Four of these grip bakery goods: each must curl inward under air pressure and open outward under vacuum. Heights are from the underside of the metal block that holds it.
- Supply: −80 to +120 kPa.
- Tip travel: at least 20 mm in and 14 mm out.
- Grip: at least 2.5 N about 44 mm below the block, on dry goods, with a friction near 1.
- Air nipple: 12.6 mm barrel with a 13.4 mm bead, from 10.5 mm up down to 2.5 mm up, its axis 9.5 mm from the block's flat front wall.
- Block: a pocket 18 mm wide and 19 deep, with R4.5 in its back corners, above a lip 4.5 mm high whose opening is 15.2 mm wide and 17.1 deep, its edges rounded to R1. Pocket and lip are in a cover, which unscrews from the front wall and slides off toward the finger's back.
- Room below the block: 60 mm long, 25 wide, 25 deep.
- Food contact. It must come off for replacement.
- 1,600 a year, with little money for tooling.

To curl, one side must stretch and the other must not. The back is corrugated, with four crests 10.5 mm apart and 1.5 mm walls; the sole is a flat 4 mm. The sole slab is silicone of 80 Shore A and the back of 55. I estimate 24 mm inward at about 95 kPa and 2.8 N at 100 kPa, both still to be tested.

It is pressed in one two-part mould round a loose core, the two compounds curing together, so no glued joint holds the pressure. The mould parts along the sole's edge, where a small ledge marks the seam. The core leaves through the 12 mm heel bore, which stretches by half, so every chamber corner is rounded.

The heel fills the pocket, 18 mm wide and 6 high. The neck below narrows to 15 mm for the lip, with an R0.8 fillet under the heel. Shallow treads across the sole, 0.8 mm deep, face the goods, and the tip narrows to 10 mm.

The model, in FreeCAD:

```python
"""Finger. z = 0 is the block's underside; x = 0 is the sole's face, 2 mm ahead of the wall face that the heel bears on."""

import math
import FreeCAD as App
import Part
from FreeCAD import Vector

LEAD_IN = 0.5  # chamfer at the mouth of the heel bore
FINGER_LEN, FINGER_W, FINGER_DEPTH = 52, 18, 21
CRESTS, CREST_PITCH, CREST_T, LAST_CREST_T, CREST_START = 4, 10.5, 7.2, 8.3, 1.2
CREST_R, TROUGH_X, TROUGH_R, FLANK_R, FLANK_DRAFT = 3, 11, 1.6, 1.8, 2
SEAM_X, SEAM_LEDGE, SOLE_EDGE_R = 3, 0.4, 0.8  # the sole slab, and the mould's seam along it
TOE_START, TIP_W = 36, 10
TOE = [(11.5, -42, 4), (7.5, -49, 5), (SEAM_X, -51.5)]  # the scoop of the toe: x, z, radius
WALL, SOLE_T = 1.5, 4
ROOM_R, FLOOR_R = 1.2, 1.5  # every corner of the chambers is round: along the flanks, and at the ends of the floor
TOE_ROOM = [(10.5, -40, 3), (7.5, -46, 1.5), (SOLE_T, -46, FLOOR_R)]
TREADS, TREAD_START, TREAD_PITCH, TREAD_W, TREAD_H, TREAD_DEPTH = 7, 7.4, CREST_PITCH / 2, 11, 2.4, 0.8
TIP_TREAD_W, TIP_TREAD_H, TREAD_R = 8, 4.5, 0.6
HEEL_X, HEEL_W, HEEL_H, HEEL_R = 2, 18, 6, 4.5
NECK_W, NECK_DEPTH, NECK_R, LIP_H = 15, 19, 0.8, 4.5  # the groove that takes the cover's lip
HEEL_BORE = 12  # stretches by half as the mould's core leaves
NIPPLE_X, HEEL_TOP = (HEEL_X + FINGER_DEPTH) / 2, LIP_H + HEEL_H
X, Y, Z = Vector(1, 0, 0), Vector(0, 1, 0), Vector(0, 0, 1)


def rounded(plane, corners):
    """A polygon on plane; a corner's third number is its radius."""
    u_dir, v_dir = plane
    points = [u_dir * c[0] + v_dir * c[1] for c in corners]
    bends = []
    for i, (u, v, *radius) in enumerate(corners):
        p = points[i]
        start = middle = end = p
        if any(radius):
            r = radius[0]
            back = (points[i - 1] - p).normalize()
            ahead = (points[(i + 1) % len(points)] - p).normalize()
            half = back.getAngle(ahead) / 2
            start = p + back * (r / math.tan(half))
            middle = p + (back + ahead).normalize() * (r / math.sin(half) - r)
            end = p + ahead * (r / math.tan(half))
        bends.append((start, middle, end))
    edges = []
    for i, (start, middle, end) in enumerate(bends):
        if any(corners[i][2:]):
            edges.append(Part.Arc(start, middle, end).toShape())
        edges.append(Part.LineSegment(end, bends[(i + 1) % len(bends)][0]).toShape())
    return Part.Face(Part.Wire(edges))


def d_section(front, back, width, radius):
    """Corners of a section that is square toward the sole and rounded at the back."""
    return [(front, -width / 2), (back, -width / 2, radius), (back, width / 2, radius), (front, width / 2)]


def finger_plan(x, inset, draft=0):
    """The finger seen from its back: straight sides that sweep in to a blunt tip. The draft moves every side inward."""
    half, tip = FINGER_W / 2 - inset, TIP_W / 2 - inset
    sweep_r = ((half - tip) ** 2 + (FINGER_LEN - TOE_START) ** 2) / (2 * (half - tip))
    centre = half - sweep_r
    sweep_r -= draft
    sweep = math.asin((FINGER_LEN - draft - TOE_START) / sweep_r)
    side = [(centre + sweep_r, -draft)]
    for angle in (0, sweep / 2, sweep):
        side.append((centre + sweep_r * math.cos(angle), -TOE_START - sweep_r * math.sin(angle)))
    a, b, c, d = [Vector(x, y, z) for y, z in side]
    e, f, g, h = [Vector(x, -y, z) for y, z in side]
    return Part.Wire([
        Part.LineSegment(e, a).toShape(),
        Part.LineSegment(a, b).toShape(),
        Part.Arc(b, c, d).toShape(),
        Part.LineSegment(d, h).toShape(),
        Part.Arc(h, g, f).toShape(),
        Part.LineSegment(f, e).toShape(),
    ])


def bellows(floor, inset, toe, flank_r, floor_r=0):
    """The crests and the toe above x = floor: the outside, or with the wall's inset and a rounded floor the air chambers."""
    corners = [(floor, -CREST_START - inset, floor_r)]
    for k in range(CRESTS):
        top = -CREST_START - k * CREST_PITCH
        bottom = top - (CREST_T if k < CRESTS - 1 else LAST_CREST_T)
        if k > 0:
            corners.append((TROUGH_X - inset, top - inset, TROUGH_R + inset))
        corners += [(FINGER_DEPTH - inset, z, CREST_R - inset) for z in (top - inset, bottom + inset)]
        if k < CRESTS - 1:
            corners.append((TROUGH_X - inset, bottom + inset, TROUGH_R + inset))
    back = rounded((X, Z), corners + toe).translated(Y * -FINGER_W).extrude(Y * (2 * FINGER_W))

    height, plan_inset = FINGER_DEPTH + 1, SEAM_LEDGE / 2 + inset
    draft = height * math.tan(math.radians(FLANK_DRAFT))
    flanks = Part.makeLoft([finger_plan(0, plan_inset), finger_plan(height, plan_inset, draft)], True, True)
    back = back.common(flanks)

    # the outline of both flanks, without the line where the toe's sweep starts
    flank_edges = []
    for e in back.Edges:
        c = e.CenterOfMass
        if abs(c.y) > 1 and abs(c.z + TOE_START) > 0.01 and (floor_r or c.x > floor + 0.01):
            flank_edges.append(e)
    return back.makeFillet(flank_r, flank_edges)


def finger_skin():
    """The finger's outside: sole with treads, corrugated back, groove and heel."""
    back = bellows(SEAM_X, 0, TOE, FLANK_R)

    sole = Part.Face(finger_plan(0, 0)).extrude(X * SEAM_X)
    sole = sole.makeFillet(SOLE_EDGE_R, [e for e in sole.Edges if e.BoundBox.XMax < 0.01 and e.CenterOfMass.z < -1])
    treads = []
    for k in range(TREADS):
        z = -TREAD_START - k * TREAD_PITCH
        low, high = z - TREAD_H / 2, z + TREAD_H / 2
        tread = [(-TREAD_W / 2, low, TREAD_R), (TREAD_W / 2, low, TREAD_R), (TREAD_W / 2, high, TREAD_R), (-TREAD_W / 2, high, TREAD_R)]
        treads.append(rounded((Y, Z), tread).extrude(X * TREAD_DEPTH))
    top = -TREAD_START - TREADS * TREAD_PITCH + TREAD_H / 2
    arrow = [(-TIP_TREAD_W / 2, top, TREAD_R), (0, top - TIP_TREAD_H, TREAD_R), (TIP_TREAD_W / 2, top, TREAD_R)]
    treads.append(rounded((Y, Z), arrow).extrude(X * TREAD_DEPTH))
    sole = sole.cut(treads)

    neck = rounded((X, Y), d_section(HEEL_X, NECK_DEPTH, NECK_W, HEEL_R)).translated(Z * LIP_H)
    neck = neck.extrude(Z * -(LIP_H + CREST_START + CREST_T / 2))
    heel = rounded((X, Y), d_section(HEEL_X, FINGER_DEPTH, HEEL_W, HEEL_R)).translated(Z * LIP_H)
    heel = heel.extrude(Z * HEEL_H).fuse(neck).removeSplitter()
    under_heel = []
    for e in heel.Edges:
        box = e.BoundBox
        if (box.ZMin > LIP_H - 0.01 and box.ZMax < LIP_H + 0.01
                and HEEL_X + 1 < box.XMax < NECK_DEPTH + 0.1
                and box.YMin > -NECK_W / 2 - 0.1 and box.YMax < NECK_W / 2 + 0.1):
            under_heel.append(e)
    heel = heel.makeFillet(NECK_R, under_heel)
    return sole.fuse(back).fuse(heel)


def finger_room():
    """The air inside the finger: four chambers on one channel, open through the heel"""
    chambers = bellows(SOLE_T, WALL, TOE_ROOM, ROOM_R, FLOOR_R)
    depth = HEEL_TOP + CREST_START + CREST_T / 2
    bore = Part.makeCylinder(HEEL_BORE / 2, depth, Vector(NIPPLE_X, 0, HEEL_TOP - depth))
    mouth = Part.makeCone(HEEL_BORE / 2, HEEL_BORE / 2 + LEAD_IN, LEAD_IN, Vector(NIPPLE_X, 0, HEEL_TOP - LEAD_IN))
    return chambers.fuse(bore).fuse(mouth)


skin, room = finger_skin(), finger_room()
finger = skin.cut(room)

result = finger
Part.show(result)
```
